This is the frame of a 22 kg indoor robot; 500 are needed a year. Positions are from the floor under the drive axle, x forward, z up.

Two motors, with 96 mm flanges and 36 mm pilots, bolt to upright faces at y = ±128, with their axes at z 87.5 and M4 screws 24 mm fore and aft and 36 mm above and below. A 12 mm caster axle, 256 mm long, is held by M6 end screws at x -229, z 50. Its wheels are 100 mm in diameter, 38 wide, at y ±82.5. A mast stands on M5 screws at x 11.5 and 31.5, y ±46, and also hangs on a deck at z 144; it brings 30 N m fore and aft. A battery of 98 x 144 mm enters from below at x -109. The tyres' inner faces are at y ±136, and thresholds of 12.7 mm pass underneath. The frame also carries a plate at z 69 over the caster axle, with the computer on it; a fan on the floor at x -190; a ballast block at x -34; the battery's strap and door; the plastic wheel wells and skirts; two nose rollers at x 113, y ±48; a bracket for the front sensors at x 96; and at the tail a cliff sensor that looks back and down at 45°.

Motors, casters and mast must stay true to each other, so one folded piece carries them all. At 500 a year, laser-cut and bent S235, 2.5 mm thick and powder-coated, needs no tooling.

The floor lies at z 32, well above a threshold. The side walls have their inner faces at y ±128 and end at 130.5, which leaves 5.5 mm to the tyres. Beside the motors they rise to z 144 and turn inward in lips that stiffen them and carry the deck, so the mast's moment is taken at two heights. Towards the tail they drop to z 60, with a short lip at z 69 just ahead of the caster axle.

The caster slots are 43 mm wide, 2.5 mm clear on each side, and run out at the tail. The battery opening is 102 x 148 mm, 2 mm clear all round. Tongues run on at nose and tail, and a tab at the tail is bent up at 45°.

CAD program (build123d, mm):

```python
"""Chassis tray."""

from build123d import *

AXLE_Z = 87.5
HALF_WIDTH = 170
SHEET, FLOOR_Z, CHEEK_Y, FLANGE_Y = 2.5, 32, 128, 110
FLOOR_TOP = FLOOR_Z + SHEET
DECK_Z = 144
TAIL_Z = 69
CASTER_X = -229
CASTER_Y = 82.5
CASTER_R = 50
CASTER_ROOM = 43
CASTER_THREAD = (6, 14)
TRAY_END, TAIL_FLANGE = -241, (-216, -168)
FOOT_X = 21.5
FOOT_SCREWS = [(FOOT_X + dx, y) for y in (-46, 46) for dx in (-10, 10)]
DECK_SCREWS = [(x, y) for x in (-36, 28) for y in (-118, 118)]
TAIL_SCREWS = [(x, y) for x in (-206, -178) for y in (-118, 118)]
REAR_SKIRT_SCREWS = [(-271, -18.5), (-271, 18.5), *((x, y) for x in (-160, -85) for y in (-114, 114))]
FRONT_SKIRT_SCREWS = [(116, 0), (79, -90), (79, 90)]
BATTERY = (98, 144, 72)
BATTERY_X = -109
STRAP_SCREWS = [(BATTERY_X + dx, y) for dx in (-18, 18) for y in (-87, 87)]
DOOR_SCREWS = [(BATTERY_X + dx, y) for dx in (-40, 40) for y in (-84, 84)]
FAN_X = -190
FAN_HOLES = 32
BALLAST_X = -34
BALLAST_PITCH = 56
ROLLER_X = 113
ROLLER_Y = 48
ROLLER_HOLES = 29
CLIFF_TAB_X, CLIFF_BEND, CLIFF_ALONG = -238, 45, 24  # root and bend of the tail's tab, and the cliff sensor's place along it
CLIFF_PITCH = 26
TAB_W = 16
CLINCH_HOLE = {3: 4.2, 4: 5.4, 5: 6.4}  # for self-clinching nuts and standoffs, by thread
BRACKET_SCREWS = [(96, -62), (96, 62)]
MOTOR_SCREWS = [(x, y) for x in (-24, 24) for y in (-36, 36)]
WELL_SCREWS = [(-54, 20), (54, 20)]
PILOT_D = 36
DOWN = (Align.CENTER, Align.CENTER, Align.MAX)
SIDES = (-1, 1)  # right, left
DRIVES = [Location(Plane((0, side * CHEEK_Y, AXLE_Z), x_dir=(side, 0, 0), z_dir=(0, -side, 0))) for side in SIDES]


def spot(at, way=(0, 0, 1), x_dir=None):
    """A place for a screw or hole; way points out of the work."""
    return Location(Plane(at, x_dir=x_dir, z_dir=way))


def spots(points, z, way=1):
    return [spot((p[0], p[1], z), (0, 0, way)) for p in points]


def grid(width, length, x=0, y=0):
    return [(x + a * width / 2, y + b * length / 2) for a in SIDES for b in SIDES]


def holes(places, d, depth, above=0):
    with Locations(*(p * Pos(0, 0, above) for p in places)):
        Cylinder(d / 2, depth + above, align=DOWN, mode=Mode.SUBTRACT)


def folded(plane, points, thickness, length, radius=None):
    """Sheet of one section: its middle line runs through the points, and it is drawn out from the plane."""
    with BuildPart() as sheet:
        with BuildSketch(plane):
            with BuildLine():
                FilletPolyline(points, radius=(radius or thickness) + thickness / 2)
            trace(line_width=thickness)
        extrude(amount=length)
    return sheet.part


TAB_ROOT = Location((CLIFF_TAB_X, 0, FLOOR_Z + SHEET / 2), (0, 0, 180))
TAIL_CLIFF = TAB_ROOT * Rot(0, -CLIFF_BEND, 0) * Pos(CLIFF_ALONG, 0, -SHEET / 2) * Rot(180, 0, 0)
CASTER_SPOTS = [spot((CASTER_X, side * (CHEEK_Y + SHEET), CASTER_R), (0, side, 0)) for side in SIDES]
CASTER_FRONT = CASTER_X + CASTER_R + 1  # of the wheels' slots
BALLAST_SCREWS = [(BALLAST_X, side * BALLAST_PITCH / 2) for side in SIDES]
FAN_SCREWS = grid(FAN_HOLES, FAN_HOLES, FAN_X)
CLIFF_SPOTS = [TAIL_CLIFF * Pos(side * CLIFF_PITCH / 2, 0, 0) for side in SIDES]
ROLLER_SCREWS = [(ROLLER_X, side * ROLLER_Y + end * ROLLER_HOLES / 2) for side in SIDES for end in SIDES]
MOTOR_SPOTS = [d * p for d in DRIVES for p in spots(MOTOR_SCREWS, -SHEET, -1)]
TRAY_NUTS = {4: spots(REAR_SKIRT_SCREWS + FRONT_SKIRT_SCREWS + DOOR_SCREWS, FLOOR_TOP) + spots(STRAP_SCREWS + BRACKET_SCREWS, FLOOR_Z, -1)
             + spots(DECK_SCREWS, DECK_Z - SHEET, -1) + spots(TAIL_SCREWS, TAIL_Z - SHEET, -1),
             3: spots(FAN_SCREWS, FLOOR_Z, -1) + spots(ROLLER_SCREWS, FLOOR_TOP) + [d * p for d in DRIVES for p in spots(WELL_SCREWS, 0)]
             + [p * Pos(0, 0, -SHEET) * Rot(0, 180, 0) for p in CLIFF_SPOTS]}


def tray_section(top, start, end, flange=True):
    wall, floor, lip = CHEEK_Y + SHEET / 2, FLOOR_Z + SHEET / 2, top - SHEET / 2
    half = [(FLANGE_Y, lip)] * flange + [(wall, lip), (wall, floor)]
    return folded(Plane.YZ.offset(start), [(-y, z) for y, z in half] + half[::-1], SHEET, end - start)


def caster_slots():
    with BuildSketch() as slots:
        with Locations([(CASTER_FRONT, side * CASTER_Y) for side in SIDES]):
            RectangleRounded(3 * CASTER_R, CASTER_ROOM, 6, align=(Align.MAX, Align.CENTER))
    return slots.sketch


with BuildPart() as tray:
    add(tray_section(DECK_Z, TRAY_END, 62, flange=False))
    with BuildSketch(Plane.XZ):
        Polygon((TRAY_END, 20), (62, 20), (62, 116), (46, 132), (-56, 132), (-160, 60), (TRAY_END, 60), align=None)
    extrude(amount=HALF_WIDTH, both=True, mode=Mode.INTERSECT)
    for flanges in (tray_section(DECK_Z, -56, 46), tray_section(TAIL_Z, *TAIL_FLANGE)):
        add(split(flanges, Plane.XY.offset(CASTER_R), mode=Mode.PRIVATE))
    with BuildSketch(Plane.XY.offset(FLOOR_Z)):  # tongues at nose and tail
        for x, length, width in ((81, 46, 208), (101, 44, 138), (-250, 58, 52)):
            with Locations((x, 0)):
                RectangleRounded(length, width, 2)
    extrude(amount=SHEET)
    with Locations(TAB_ROOT * Pos(-6, 0, 0)):  # the tail's tab is cut free of its tongue
        Box(60, TAB_W + 6, SHEET, align=(Align.MIN, Align.CENTER, Align.CENTER), mode=Mode.SUBTRACT)
    tip = Vector(CLIFF_ALONG + CLIFF_PITCH / 2 + 6, 0).rotate(Axis.Z, CLIFF_BEND)
    add(TAB_ROOT * folded(Plane.XZ.offset(-TAB_W / 2), [(-18, 0), (0, 0), (tip.X, tip.Y)], SHEET, TAB_W))
    with BuildSketch(Plane.XY.offset(FLOOR_Z)):
        add(caster_slots())
        with Locations((FAN_X, 0)), PolarLocations(14.5, 4):  # the fan's grille, under its blades
            SlotOverall(20, 8, rotation=90)
        with Locations((BATTERY_X, 0)):  # the pack goes in from below
            RectangleRounded(BATTERY[0] + 4, BATTERY[1] + 4, 5)
    extrude(amount=SHEET, mode=Mode.SUBTRACT)
    for thread, places in TRAY_NUTS.items():
        holes(places, CLINCH_HOLE[thread], SHEET)
    holes(spots(FOOT_SCREWS + BALLAST_SCREWS, FLOOR_TOP), 6, SHEET)
    holes(CASTER_SPOTS, CASTER_THREAD[0] + 0.4, SHEET)
    holes(MOTOR_SPOTS, 4.5, SHEET)
    holes(DRIVES, PILOT_D + 0.4, SHEET)

result = tray.part
```
